This part closes the machine side of a mower's motorised wheel hub and carries one of its two bearings. Datum is the hub shell's end face, which is 140 mm across with a 116 mm bore and six M4 holes on a 130 mm circle. The wheel's rim, with a 37 mm opening, is clamped against the cover by the screws that enter those holes. A fixed 12 mm spindle passes through the middle. On it sits a 6001 bearing, 28 mm across, from 1 to 9 mm toward the machine, and then a 12 × 22 × 4 shaft seal from 10 to 14 mm. The axle housing begins at 18 mm. In a jolt the bearing takes about 125 N. The mower is hosed down, and the hub holds a motor and gears that must stay dry. We need 100,000 a year.

Bearing, seal and bore must share one axis, or the gears behind them run out of true. I die-cast the cover in aluminium A380 and turn the spigot and both seats in one chucking, so their alignment doesn't depend on the casting.

The spigot is 115.96 mm, 0.04 under the hub's bore, and 3 mm deep. The bearing seat is 27.99 mm for a light press and ends in a step that sets the bearing's place; the 22 mm seal bore follows. A 2 mm lip with a hole of about 14.5 mm shields the seal from grass and the hose. The boss round the seats is at most 34.4 mm across, and 36.3 mm over the fillet at its root, so the rim passes over it, and it ends 16 mm from the datum, 2 mm short of the axle housing.

The flange is 3 mm thick with six 4.5 mm holes. Inside their circle a groove 1.15 mm deep takes an O-ring of 1.5 mm section, which is squeezed by 0.35 mm. The groove is cast with drafted sides, so it needs no cut.

The part in OpenSCAD (millimetres):

```openscad
// Hub cover. The hub shell's end face lies at z = 3, and the machine toward -z.

$fn = 96;

CLEAR = 4.5;              // M4
BORED_GRIP = 0.01;
HUB_BORE = 116;
HUB_BOLT_R = 65;

SPIGOT_D = HUB_BORE - 0.04;
FLANGE_R = 70;
HUB_SEAL = 59.75;         // O-ring 118 x 1.5
SEAL_GROOVE = 1.15;
SEAT_D = 28 - BORED_GRIP;

// The arc of radius r that rounds corner p between its neighbours a and b.
function bend(a, p, b, r, steps = 12) =
    let (
        u = (a - p) / norm(a - p),
        v = (b - p) / norm(b - p),
        half = acos(u * v) / 2,
        centre = p + (u + v) / norm(u + v) * r / sin(half),
        from = p + u * r / tan(half) - centre,
        start = atan2(from[1], from[0]),
        sweep = -sign(cross(u, v)) * (180 - 2 * half)
    )
    [for (k = [0:steps])
        centre + r * [cos(start + sweep * k / steps), sin(start + sweep * k / steps)]];

// Half section (radius, z).
module cover_section() {
    r = SPIGOT_D / 2;
    inner = [7.2, -13];
    nose = [16.5, -13];
    root = [17.2, 0];
    rim = [FLANGE_R, 0];

    polygon(concat(
        [inner],
        bend(inner, nose, root, 1.5),
        bend(nose, root, rim, 1),
        [
            rim, [FLANGE_R, 3],
            // spigot
            [r, 3], [r, 5.5], [r - 0.5, 6], [55, 6], [54.7, 3],
            // a bored seat with its lead-in chamfer
            [SEAT_D / 2 + 0.5, 3], [SEAT_D / 2, 2.5], [SEAT_D / 2, -6],
            [11, -6], [11, -11], [7.3, -11]
        ]
    ));
}

module groove_section() {
    r = HUB_SEAL;
    floor_z = 3 - SEAL_GROOVE;
    polygon([[r - 1, floor_z], [r + 1, floor_z], [r + 1.15, 4], [r - 1.15, 4]]);
}

module hub_cover() {
    difference() {
        rotate_extrude($fn = 192)
            difference() {
                cover_section();
                groove_section();
            }
        for (k = [0:5])
            rotate([0, 0, 60 * k])
                translate([HUB_BOLT_R, 0, -1])
                    cylinder(d = CLEAR, h = 5);
    }
}

hub_cover();
```
